- Cover for the front right corner of a mobile robot's base. It comes off forward when the battery is changed.
- Datum: floor under the base's middle; front is −y, right is −x.
- Outer surface continues the side skirt, an oblong |x/a|^4.3 + |y/b|^4.3 = 1. Half sizes a × b are 183 × 284 at z = 58, 187 × 287.5 at 70, and 189 × 289.5 at 130.
- Neighbours: skirt edge at y = −184.7; middle panel edge at x = −60, its top bevelled back on the plane from y = −289.5, z = 119 to y = −283, z = 133; sensor band above z = 158.6, dipping to 133.6 between x = −88.4 and −69.4; a bumper nose in the lower inner corner, up to z = 72, its side slanting from x = −85.4 at z = 58 to −71.4 at the top.
- Below: bumper top at z = 58. An M5 screw at (−80, −246) runs up into a post that ends at z = 61.
- Two screws from the band's strap, whose front face is at y = −277, at x = −74, z = 108 and x = −82, z = 140.
- Sensor leads rise at (−135, −251).
- The wheel opening reaches x = −163, y = −236.
- 100 a year.

The corner is a curved shell with bosses, a floor and open slots. Drawn fore and aft none of them is undercut, but at 100 a year even a mould without slides is hard to justify, so I sinter it in PA12 and paint it. The wall is 3 mm.

A tab 3 mm thick fills the gap between bumper and post, and the M5 screw clamps it. Its hole is a slot open to the rear. Once the screw is slackened, the corner slides off forward without the screw coming out. A second open slot, 8 mm wide, does the same for the sensor leads, so they stay plugged in.

Two 9 mm bosses reach back to the strap at y = −277 and take self-tapping screws. These tie the corner to the band, and the front comes away as one unit. At full length the upper boss would stand up to 1.9 mm out of the bevel on the visible side, so it is trimmed flush with the bevel; its screw hole stays closed.

The edges follow the neighbours with a gap of about 0.6 mm. Over the bumper nose the edge lies at z = 72.6; at 72 it would touch the nose, with no room for paint or sintering tolerance. The bevel along the band's dip would cut through a 3 mm wall, so there is extra material behind it. Most of this material ends at y = −285.5, to stay behind the outer surface. Between x = −60.6 and about −71 that would miss the wall by up to 0.4 mm and leave a fine slit in the visible bevel, so there it reaches forward to y = −286.5 and is cut to the bevel like the rest. The floor is cut back to the wheel opening.

The part in FreeCAD (millimetres):

```python
"""Right corner."""

import math

import FreeCAD as App
import Part
from FreeCAD import Vector

COVER_WALL = 3
SEAM = 0.6
BUMPER_LOW, SKIRT_LOW, BAND_LOW, SKIRT_TOP = 46, 58, 158, 200
SKIRT_ROWS = [(SKIRT_LOW, 183, -284, 284, 4.3), (61, 185.5, -286, 286, 4.3), (70, 187, -287.5, 287.5, 4.3), (130, 189, -289.5, 289.5, 4.3), (SKIRT_TOP, 191, -291, 291, 4.3)]
FLOOR_SENSOR_AT = (135, 251)
FLOOR_LEAD_HOLE = 8
FASCIA_Y = -185
PANEL_X = 60
DIP_X, DIP_LOW_X, DIP_LOW, FACET_LOW = 89, 70, 133, 119  # the band's dip and the bevel under it
NOSE_X, NOSE_TOP_X, NOSE_TOP = 86, 72, 72
WELL = (326, 472, 22)  # opening for the wheels
DOWN = Vector(0, 0, -1)
FRONT = Vector(0, -1, 0)
SIDES = (1, -1)
CLEAR = {2.5: 2.9, 3: 3.4, 4: 4.5, 5: 5.5, 6: 6.6, 8: 9}


def grid(dx, dy, x=0, y=0):
    return [(x + i * dx / 2, y + j * dy / 2) for i in SIDES for j in SIDES]


def polar(r, angle):
    return r * math.cos(math.radians(angle)), r * math.sin(math.radians(angle))


def block(xs, ys, zs, r=0):
    """A box between two values on each axis, its upright edges rounded to r."""
    (x0, x1), (y0, y1), (z0, z1) = sorted(xs), sorted(ys), sorted(zs)
    box = Part.makeBox(x1 - x0, y1 - y0, z1 - z0, Vector(x0, y0, z0))
    if r:
        middle = (z0 + z1) / 2
        box = box.makeFillet(r, [e for e in box.Edges if abs(e.CenterOfMass.z - middle) < 0.01])
    return box


def both(half, middle=0):
    return middle - half, middle + half


def rod(d, length, spots, along):
    return [Part.makeCylinder(d / 2, length, Vector(*spot), along) for spot in spots]


def outline(corners, y):
    """A closed polygon of (x, z) corners in the upright plane at y."""
    points = [Vector(x, y, z) for x, z in corners]
    return Part.makePolygon(points + points[:1])


def prism(corners, ends):
    """An upright polygon, drawn out to the front between two distances from the XZ plane."""
    return Part.Face(outline(corners, -min(ends))).extrude(FRONT * abs(ends[1] - ends[0]))


def on_row(row, angle):
    """The point of a row's rounded oblong at an angle; fullness 2 is an ellipse, 6 nearly square."""
    z, half, y0, y1, n = row
    c, s = polar(1, angle)
    r = (abs(c) ** n + abs(s) ** n) ** (-1 / n)
    return Vector(half * r * c, (y0 + y1) / 2 + (y1 - y0) / 2 * r * s, z)


def loop(points):
    curve = Part.BSplineCurve()
    curve.interpolate(Points=points, PeriodicFlag=True, Parameters=[float(i) for i in range(len(points) + 1)])
    return Part.Wire([curve.toShape()])


def even(rows, count=14):
    """Rows at even steps, on curves that pass through the given ones and never overshoot them."""
    steps = [math.hypot(b[0] - a[0], b[1] - a[1]) for a, b in zip(rows, rows[1:])]
    rates = [[(v - u) / h for u, v in zip(a, b)] for a, b, h in zip(rows, rows[1:], steps)]
    slopes = [rates[0], *([2 * p * q / (p + q) if p * q > 0 else 0 for p, q in zip(a, b)] for a, b in zip(rates, rates[1:])), rates[-1]]
    out = []
    for i in range(count):
        s, k = i * sum(steps) / (count - 1), 0
        while k < len(steps) - 1 and s > steps[k]:
            s, k = s - steps[k], k + 1
        t, h = s / steps[k], steps[k]
        out.append([(1 + 2 * t) * (1 - t) ** 2 * a + t * (1 - t) ** 2 * h * p + t * t * (3 - 2 * t) * b + t * t * (t - 1) * h * q for a, b, p, q in zip(rows[k], rows[k + 1], slopes[k], slopes[k + 1])])
    return out


def hull(rows, wall=0, past=0):
    """A smooth cup along z through rows, or the room inside its wall, which runs past the open rim."""
    rings = [[on_row(row, angle) for angle in range(0, 360, 9)] for row in even(rows)]
    last, moved = len(rings) - 1, []
    for k, ring in enumerate(rings):
        moved.append([])
        for i, point in enumerate(ring):
            rise = rings[min(k + 1, last)][i] - rings[max(k - 1, 0)][i]
            out = (ring[(i + 1) % len(ring)] - ring[i - 1]).cross(rise).normalize()
            point = point - out * wall
            if k in (0, last):  # the ends stay flat: the rim runs on, the closed end sinks by the wall
                level = ring[i].z + (wall if k == 0 else past)
                point = point + rise * ((level - point.z) / rise.z)
            moved[-1].append(point)
    wires = [loop(ring) for k, ring in enumerate(moved) if k in (0, last) or all(p.z - moved[0][0].z > 0.2 for p in ring)]
    return Part.makeLoft(wires, True, False, False, 8)


POSTS = grid(160, 492)
LIP_TOP = SKIRT_LOW + COVER_WALL
STRAP_Y, STRAP_SCREWS = -277, [(PANEL_X - 8, 108), (PANEL_X + 14, 108), (PANEL_X + 22, 140)]  # two straps of the band tie panel and corners to it


def wheel_well(z0, z1):
    return block(both(WELL[0] / 2), both(WELL[1] / 2), (z0, z1), WELL[2])


def skirt_form():
    form = hull(SKIRT_ROWS)
    return form.makeFillet(4.5, [e for e in form.Edges if e.CenterOfMass.z < SKIRT_LOW + 0.1])


def skirt_wall():
    return skirt_form().cut(hull(SKIRT_ROWS, COVER_WALL, 1))


def strap_bosses(part, spots, length):
    places = [(x, STRAP_Y, z) for x, z in spots]
    part = part.fuse(rod(9, length, places, FRONT)).removeSplitter()
    return part.cut(rod(2.7, 7.5, places, FRONT))


def make_left_corner():
    inner, post = PANEL_X + SEAM, max(p for p in POSTS if p[1] < 0)
    edge = [(inner, NOSE_TOP + SEAM), (NOSE_TOP_X - SEAM, NOSE_TOP + SEAM), (NOSE_X + 1, SKIRT_LOW - 1), (200, SKIRT_LOW - 1), (200, BAND_LOW), (DIP_X, BAND_LOW), (DIP_LOW_X, DIP_LOW), (inner, DIP_LOW)]
    corner = skirt_wall()
    corner = corner.fuse(prism([(PANEL_X, FACET_LOW - 3), (DIP_LOW_X + 7, FACET_LOW - 3), (DIP_X + 10, BAND_LOW), (PANEL_X, BAND_LOW)], (281, 285.5))).removeSplitter()  # behind the bevel
    corner = corner.fuse(block((PANEL_X, DIP_LOW_X + 5), (-286.5, -285), (FACET_LOW - 3, DIP_LOW + 1))).removeSplitter()  # on to the wall, which lies further forward here
    corner = corner.common(prism(edge, (-FASCIA_Y + SEAM / 2, 300)))
    corner = strap_bosses(corner, STRAP_SCREWS[1:], 8.5)  # before the bevel, which trims the upper one
    # the panel's bevel runs on, up the side of the dip
    bevel = []
    for y, low, out in ((289.5, FACET_LOW, 9), (283, DIP_LOW, 0)):
        bevel.append(outline([(PANEL_X - 1, low), (DIP_LOW_X + out / 3, low), (DIP_X + out + 0.8, BAND_LOW + 1), (PANEL_X - 1, BAND_LOW + 1)], -y))
    corner = corner.cut(Part.makeLoft(bevel, True, True))
    corner = corner.fuse(block((70, 100), (-265, -230), (SKIRT_LOW, LIP_TOP))).removeSplitter()  # tab under the post; its slot slides off the slackened screw
    corner = corner.cut(wheel_well(BUMPER_LOW, LIP_TOP + 1))
    corner = corner.cut(rod(CLEAR[5], COVER_WALL, [(post[0], post[1], LIP_TOP)], DOWN))
    corner = corner.cut(block(both(CLEAR[5] / 2, post[0]), (post[1], -230), (SKIRT_LOW, LIP_TOP)))
    corner = corner.cut(block(both(FLOOR_LEAD_HOLE / 2, FLOOR_SENSOR_AT[0]), (-FLOOR_SENSOR_AT[1] - FLOOR_LEAD_HOLE / 2, -225), (SKIRT_LOW, LIP_TOP + 1), 3))  # slides off the floor sensor's leads
    return corner.removeSplitter()


result = make_left_corner().mirror(Vector(0, 0, 0), Vector(1, 0, 0))
Part.show(result)
```
